Each sprung wheel arm of a tracked robot swings on a post that stands out from the hull. We build 600 posts a year.

Measured outward from the hull's outer face:
- The hull wall is 9.5 mm of aluminium, tapped M8 × 1 right through. The joint must be tight against water.
- The arm, with its two plain bushes of 10 mm bore and 18 mm flanges, fills the space from 38.0 to 67.5 mm.
- A frame plate lies at 67.8 mm. It ties the outer ends of all six posts on that side together (three like this one, and three that carry the dampers), with an M5 screw into each. Nothing else holds the plate.

The worst load is a kerb: 610 N across the post, 55.5 mm out. Posts are fitted and replaced from outside with ordinary tools, in mud and water.

The post is turned from 14.3 mm hexagon bar in 7075-T6. The middle 37.8 mm stays hexagonal, so a spanner grips it, and its end is the shoulder for the arm's inner bush.

The pin beyond it is 9.96 mm in diameter and 30 mm long. That leaves the 29.5 mm arm 0.5 mm of end play, and the pin ends flush with the frame plate. An M5 thread, 14 mm deep, takes the plate's screw.

If the plate held the outer end still and the hull end were free to tilt, 610 N at 55.5 mm would bend the pin by 610 × 55.5 × 12.3 / 67.8 = 6.1 N m. The pin, hollow there because of the M5 hole, would see about 68 MPa. It sees less, because the plate gives way with the posts; the hull end sees more.

The stud is M8 × 1 and 9.5 mm long, the full depth of the wall. A relief 1.5 mm long behind the thread lets the hexagon seat flat on the hull. Thread lock holds the post and seals the hole.

The relief, 6.4 mm in diameter, is the weak spot. At the hull the six posts carry 610 × 55.5 = 33.9 N m between them, and an end arm's post can take about half of its own load's share, 17 N m. Alone, the relief would see 17,000 / 25.7 = 660 MPa, and 7075-T6 yields at about 500 MPa. So the hexagon must stay pressed on the hull, which takes about 8 kN of pull in the stud. Each post must be tightened to 15 N m: that gives 15 / (0.2 × 0.008) = 9.4 kN, or 290 MPa in the relief.

The model, in OpenSCAD:

```openscad
// Pivot post.

$fn = 96;
eps = 0.01;

PITCH = 0.8;  // M5
HULL_SIDE = 118;
WALL = 9.5;
MAIN_AT = 141;
MAIN_W = 65;
ARM_W = 22;
ARM_AT = MAIN_AT + (MAIN_W - ARM_W) / 2;
ARM_BACK = 5.5;
FRAME_AT = ARM_AT + ARM_W + 1.3;
POST_HEX = 14.287;
POST_PIN = 9.96;
POST_TAP = 14;
POST_STUD = WALL;
POST_THREAD = 8;  // M8 x 1
POST_RELIEF = [6.4, 1.5];
STUB_L = FRAME_AT - ARM_AT + 1.2;
CHAMFER = 0.6;

body = FRAME_AT - STUB_L - ARM_BACK - HULL_SIDE;  // length of the hexagon
pin = STUB_L + ARM_BACK;  // length of the pin

function point_of(d) = d / 2 / tan(59);

// A blind tapped hole on the axis, from its mouth at z = 0 down to the drill's point.
module blind_hole(m, depth) {
    core = m - PITCH;
    deep = depth + 2 * PITCH;
    rotate_extrude()
        polygon([
            [0, eps], [m / 2, eps],
            [m / 2, -depth], [core / 2, -depth],
            [core / 2, -deep], [0, -deep - point_of(core)]
        ]);
}

// The stud with its relief, and the pin, which starts inside the hexagon.
module turned() {
    stud_r = POST_THREAD / 2;
    neck_r = POST_RELIEF[0] / 2;
    pin_r = POST_PIN / 2;
    top = body + pin;
    rotate_extrude()
        polygon([
            [0, -POST_STUD],
            [stud_r - CHAMFER, -POST_STUD], [stud_r, -POST_STUD + CHAMFER],
            [stud_r, -POST_RELIEF[1]], [neck_r, -POST_RELIEF[1]],
            [neck_r, 1], [pin_r, 1],
            [pin_r, top - CHAMFER], [pin_r - CHAMFER, top],
            [0, top]
        ]);
}

// Turned from hexagon bar: a stud with its relief, the hexagon, and a pin.
difference() {
    union() {
        cylinder(h = body, r = POST_HEX / 2 / cos(30), $fn = 6);
        turned();
    }
    translate([0, 0, body + pin])
        blind_hole(5, POST_TAP);
}
```
